In the third of a servo's four gear stages, this pinion drives a hardened steel wheel of 35 teeth, module 0.4, 20 degrees, profile shift -0.4, at 9 mm centres and 3.5 to 1. It turns on a fixed 2.01 mm steel pin between two bush faces 5.6 mm apart; from the lower face, the driven wheel lies at 3.4 to 5.4 mm, and the brass wheel that drives the pinion has its web at 0 to 2.6 mm. Expect 0.14 N m at stall, up to 850 rpm, grease, and 20,000 a year.

At 140 / 2 = 70 N on a 2 mm face, the flanks see about 1,600 MPa, which rules out brass or bronze. I use 16MnCr5, hobbed soft and then case-hardened all over, with a tough core.

The ratio gives 10 teeth, shifted out by 0.4 module against undercut and topped to 5.04 mm. The root circle of 3.32 mm leaves 0.64 mm of wall round the bore.

The bore is reamed to 2.03 mm, so it has 0.02 mm of play on the pin. That leaves room for movement in hardening, since a 2 mm bore is awkward to hone afterwards.

Over the lower 2.6 mm the teeth are cropped to 4.2 mm and pressed into the brass wheel's web. Torque goes through the teeth, not through a tight press that would close the bore. The length of 5.4 mm leaves 0.2 mm of end play and supports the gear along nearly the whole free pin.

The part in CadQuery (millimetres):

```python
"""Second pinion."""

import math
import cadquery as cq

EDGE = 0.1
SECOND_MESH = (0.4, 10, 35, 0.02)
SHIFT, TOPPING, PRESSURE_ANGLE = 0.4, 0.1, 20  # pinions are shifted out and topped to a land of nearly 0.5 module, wheels are shifted in
PIN_BORE = 2.03  # reamed; the stub's press into the brass wheel closes it by 0.004
SECOND_PINION_L = 5.4
CUP_WEB = 2.6
SECOND_STUB = (4.2, 3.4)


def polar(radius, angle):
    return radius * math.cos(angle), radius * math.sin(angle)


def tip_diameter(module, teeth, shift):
    return module * (teeth + 2 + 2 * shift)


def root_diameter(module, teeth, shift):
    return module * (teeth - 2.5 + 2 * shift)


def pinion_tip(mesh):
    return tip_diameter(*mesh[:2], SHIFT - TOPPING)


def toothed(module, teeth, shift, tip_d=None, root_d=None, backlash=0, pressure_angle=PRESSURE_ANGLE):
    """The section of an involute gear, with a tooth on +X."""
    alpha = math.radians(pressure_angle)
    base = module * teeth / 2 * math.cos(alpha)
    tip, root = (tip_d or tip_diameter(module, teeth, shift)) / 2, (root_d or root_diameter(module, teeth, shift)) / 2
    thickness = module * (math.pi / 2 + 2 * shift * math.tan(alpha)) - backlash

    def half_tooth(radius):
        roll = math.acos(min(base / radius, 1))
        return thickness / (module * teeth) + math.tan(alpha) - alpha - math.tan(roll) + roll

    foot = root if root_d else root + 0.25 * module  # a hobbed root is rounded
    radii, pitch = (foot, (max(foot, base) + tip) / 2, tip), 2 * math.pi / teeth
    section = cq.Workplane("XY").moveTo(*polar(foot, -half_tooth(foot)))
    for k in range(teeth):
        rising = [polar(r, k * pitch - half_tooth(r)) for r in radii]
        falling = [polar(r, k * pitch + half_tooth(r)) for r in reversed(radii)]
        section = (
            section.threePointArc(rising[1], rising[2])
            .threePointArc(polar(tip, k * pitch), falling[0])
            .threePointArc(falling[1], falling[2])
            .threePointArc(polar(root, (k + 0.5) * pitch), polar(foot, (k + 1) * pitch - half_tooth(foot)))
        )
    return section.close()


def pinion_section(mesh):
    return toothed(*mesh[:2], SHIFT, tip_d=pinion_tip(mesh))


mesh = SECOND_MESH
length = SECOND_PINION_L
stub = SECOND_STUB
stub_length = CUP_WEB

turned_away = (
    cq.Workplane("XZ")
    .polyline([(stub[0] / 2 - EDGE, 0), (stub[0], 0), (stub[0], stub_length), (stub[0] / 2, stub_length), (stub[0] / 2, 2 * EDGE)])
    .close()
    .revolve(360, (0, 0, 0), (0, 1, 0))
)

pinion = (
    pinion_section(mesh)
    .extrude(length)
    .cut(turned_away)
    .faces(">Z")
    .workplane(origin=(0, 0, 0))
    .hole(PIN_BORE)
)

result = pinion
```
